- Twenty a year, for the inside of a welded steel hull on a tracked robot.
- The hull's side wall is 4 mm thick. A drive unit is bolted to it round a 173 hole, centred 362 above the ground, with bolts on a 192 circle. The part keeps the wall from dishing there; one stands each side of the drive, 115 from its axis.
- The drive brings in up to 1.1 kNm about the robot's fore-and-aft axis: 4.2 kN of ground load, 260 outboard of the wall. Ties to the opposite wall, at heights 262 and 460, and two arms lower down take most of it.
- Heights from the ground: floor's upper face 145, underside of the top rim 470.
- Distances from the hull's middle: wall's inner face 196, rim's inner edge 185, equipment out to 160.
- It must join permanently to wall and rim, past the weld seam along the floor.

A wall 4 mm thick is weak in bending across its face, so it needs depth, not more thickness. A flat strip on edge gives that. Between the two ribs the wall has 230 × 4³ / 12 = 1,230 mm⁴; each rib, 4 thick and 30 deep, has 4 × 30³ / 12 = 9,000 by itself. The pair is therefore about 15 times as stiff as the wall between them.

The 30 depth ends 166 from the middle, 6 clear of the equipment. Over the last 40 at top and bottom the rib tapers to 11, which brings its top end flush with the rim's inner edge.

It runs the full 325 from floor to rim, so it stiffens the wall over its whole height. Corners cut by 4 on the wall side clear the weld seams.

S355 laser-cut from plate needs no other work before welding.

The part in build123d (millimetres):

```python
"""Side rib."""

from functools import cache
from math import acos, sin, tan
from build123d import *

hull_x = 200
hull_floor = 142
hull_top = 470
pan_t, side_t = 3, 4
rib_w = 30
rib_t = 4
rib_taper = 40
rim_in = 15


def corner_points(points, k, reach):
    before, here, after = (Vector(*points[i % len(points)]) for i in (k - 1, k, k + 1))
    return here + (before - here).normalized() * reach, here + (after - here).normalized() * reach


def rounded_corner(points, k, r):
    """Start, middle and end of the arc of radius r in corner k."""
    here = Vector(*points[k])
    a, b = (p - here for p in corner_points(points, k, 1))
    half = acos(a.dot(b)) / 2
    return here + a * (r / tan(half)), here + (a + b).normalized() * (r / sin(half) - r), here + b * (r / tan(half))


def outline(plane, *corners):
    """A closed sketch through corners (x, y), or (x, y, radius) where they are round."""
    points = [c[:2] for c in corners]
    arcs = [rounded_corner(points, k, c[2]) if len(c) > 2 else (Vector(*c),) for k, c in enumerate(corners)]
    with BuildSketch(plane) as sketch:
        with BuildLine():
            for arc, following in zip(arcs, arcs[1:] + arcs[:1]):
                if len(arc) > 1:
                    ThreePointArc(*arc)
                if (arc[-1] - following[0]).length > 1e-6:
                    Line(arc[-1], following[0])
        make_face()
    return sketch.sketch


pan_x = hull_x - side_t


@cache
def make_side_rib():
    """Flat in x and y (the robot's z); it stands on the floor, and is welded to side and rim."""
    floor, edge, end = hull_floor + pan_t, pan_x - rib_w, hull_x - rim_in
    with BuildPart() as rib:
        extrude(outline(Plane.XY, (end, floor), (pan_x - 4, floor), (pan_x, floor + 4), (pan_x, hull_top - 4), (pan_x - 4, hull_top), (end, hull_top), (edge, hull_top - rib_taper), (edge, floor + rib_taper)), rib_t)
    return rib.part


result = make_side_rib()
```
